Five power devices on a mains power supply's board need cooling in forced air. Millimetres from the board's top (z), the plane of the devices' backs (x, devices on the + side) and the front end (y).

- Heat: 35 W in all. Air: 3.8 l/s through the case along y, 35 °C. The sink must stay below 105 °C.
- Devices at y 6.5, 18.5, 37, 55.5 and 67.5, 4.6 thick, tops at z 19.7, each with an M3 x 10 screw at z 16.3.
- The board has 3.2 holes at x −7.5, y 7 and 67, for M3 x 6 screws from below; board 1.6 thick.
- Two bought cable clips grip a 1 mm edge, 5 deep, at x 7, top face z 28.6.
- Room: x −24 to 8.5, y −2 to 77, z up to 29.8.
- 500,000 a year.

With the air running along y and every device on one plane, the shape is a constant section: 6063-T6, extruded, sawn to 74 and drilled and tapped in a jig.

- A 5 mm spine spreads the heat and holds the devices' threads. The screws end 0.4 past it, in a slot 3.4 high, wider than the other gaps so that drill and screw tip run out freely.
- Fins on the free side reach x −22, mostly 1 thick with gaps of 2.2. Three more reach over the devices to x 7, in space that is otherwise lost. The top one is the clips' edge.
- That gives about 365 mm of wetted outline: 0.365 x 0.074 = 0.027 m². I expect about 90 °C at 35 W, to be tested.
- At the board the section is solid, 5 high and 10.5 wide, so that the M3 screws from below get 4.4 of thread.

The part in CadQuery (millimetres):

```python
"""Primary heat sink."""

import cadquery as cq

SINK_SPINE, SINK_FIN, SINK_GAP, SINK_SLOT, SINK_GAPS = 5, 1, 2.2, 3.4, (4, 3)  # the devices' screws end in the slot; gaps below and above it
SINK_FOOT, SINK_FOOT_X, SINK_FOOT_END = 10.5, -7.5, 7  # solid foot for the screws under a heat sink
DEVICE_Z = 16.3
PRIMARY_SINK = dict(length=74, fins=(-22, 7), devices={"D1": 6.5, "Q1": 18.5, "BR1": 37, "Q2": 55.5, "Q3": 67.5})
SINK_PITCH = SINK_FIN + SINK_GAP
SINK_H = DEVICE_Z + SINK_SLOT / 2 + SINK_FIN + SINK_GAPS[1] * SINK_PITCH

sink = PRIMARY_SINK
length = sink["length"]
left, right = sink["fins"]

# The devices' face is x = 0, the board z = 0. The top three fins reach over the devices.
slot = (DEVICE_Z - SINK_SLOT / 2, DEVICE_Z + SINK_SLOT / 2)
gaps = sorted([slot, *[(slot[0] - k * SINK_PITCH, slot[0] - k * SINK_PITCH + SINK_GAP) for k in range(1, SINK_GAPS[0] + 1)],
               *[(slot[1] + k * SINK_PITCH - SINK_GAP, slot[1] + k * SINK_PITCH) for k in range(1, SINK_GAPS[1] + 1)]])
eave = gaps[-3][1]

body = (
    cq.Workplane("XZ")
    .polyline([(left, 0), (0, 0), (0, eave), (right, eave), (right, SINK_H), (left, SINK_H)])
    .close()
    .extrude(-length)
)

# Gaps between the fins
for k, (low, high) in enumerate(gaps):
    root = -SINK_SPINE if k else -SINK_FOOT
    body = body.cut(cq.Workplane("XY", origin=(left, 0, low)).box(root - left, length, high - low, centered=False))
for low, high in gaps[-2:]:
    body = body.cut(cq.Workplane("XY", origin=(0, 0, low)).box(right, length, high - low, centered=False))

# Rounded roots, then tips and outer corners
body = body.edges("|Y and (not (<X or >X or <Z))").fillet(0.8)
body = body.edges("|Y and (<X or >X or <Z)").fillet(0.4)

# Screw holes for the devices, and in the foot
body = (
    body.copyWorkplane(cq.Workplane("YZ"))
    .pushPoints([(y, DEVICE_Z) for y in sink["devices"].values()])
    .circle(3 / 2)
    .cutBlind(-(SINK_SPINE + 0.5))
)
result = (
    body.copyWorkplane(cq.Workplane("XY"))
    .pushPoints([(SINK_FOOT_X, y) for y in (SINK_FOOT_END, length - SINK_FOOT_END)])
    .circle(3 / 2)
    .cutBlind(SINK_SPINE)
)
```
